A robot's aluminium wrist body is screwed to the output of a gear from inside, in a narrow pocket. A part is needed under the screw heads that also centres the body on the gear.

All distances start at the gear's output face:

- Gear: Ø20 pilot bore, 6 mm deep, and twelve M5 threads on Ø50, for cap screws of class 12.9.
- Wrist wall: 0 to 6 mm, with a Ø20 bore and matching screw holes. The pocket behind it is Ø60.
- A loose Ø6 dowel lies in the wall, 16 mm from the centre, and must not fall out.
- A motor's flat side stands at 14 mm; the M5 heads are 5 mm high.
- The joint carries 178 N m at peak, reversing.
- 300 a year, indoors, enclosed.

Friction has to carry the torque. At 9 kN a screw, 12 × 9 × 0.15 × 25 mm = 405 N m, more than twice the peak. But an M5 head bears on only 33 mm², or 273 MPa, too much for cast aluminium. A steel plate spreads that over roughly twice the area.

The room decides its thickness. Of the 8 mm between wall and motor the heads take 5, so a 2 mm plate leaves 1 mm clear. So thin a plate should be strong, hence quenched and tempered 42CrMo4.

A Ø20 spigot, turned with the plate, passes through the wall and 4 mm into the gear, so one piece centres both. The plate is Ø59.2 to enter the pocket, which still supports the heads fully. It also covers the dowel and shuts it in. A Ø12 hole runs through the middle. The piece is blackened.

CAD program (CadQuery, mm):

```python
"""Clamp plate. z = 0 is the wall's face in the pocket, 6 mm from the gear's output face; +z points to the motor."""

import cadquery as cq

LEAD = 0.5  # lead-in chamfer of seats and spigots
PLAY = 0.04  # a spigot is this much under its seat
CLEAR = {3: 3.4, 4: 4.5, 5: 5.5, 6: 6.6, 8: 9, 10: 11, 12: 13.5}

OUTPUT_SCREWS = (12, 50, 5)  # count, circle, size
WRIST_WALL = 6
TRUNNION_SPIGOT = 60
PILOT5 = 20

CLAMP_THICK = 2

count, d, size = OUTPUT_SCREWS

result = (
    cq.Workplane("XY")
    .circle(TRUNNION_SPIGOT / 2 - 0.4)
    .extrude(CLAMP_THICK)
    # spigot
    .faces("<Z")
    .workplane()
    .circle((PILOT5 - PLAY) / 2)
    .extrude(WRIST_WALL + 4)
    # hub bore
    .faces(">Z")
    .workplane()
    .hole(12)
    .faces("<Z")
    .edges()
    .chamfer(LEAD)
    .faces(">Z")
    .edges(cq.selectors.RadiusNthSelector(0))
    .chamfer(LEAD)
    # clearance holes for the output's screws
    .faces(">Z")
    .workplane(origin=(0, 0, CLAMP_THICK))
    .polarArray(d / 2, 180 / count, 360, count)
    .hole(CLEAR[size])
)
```
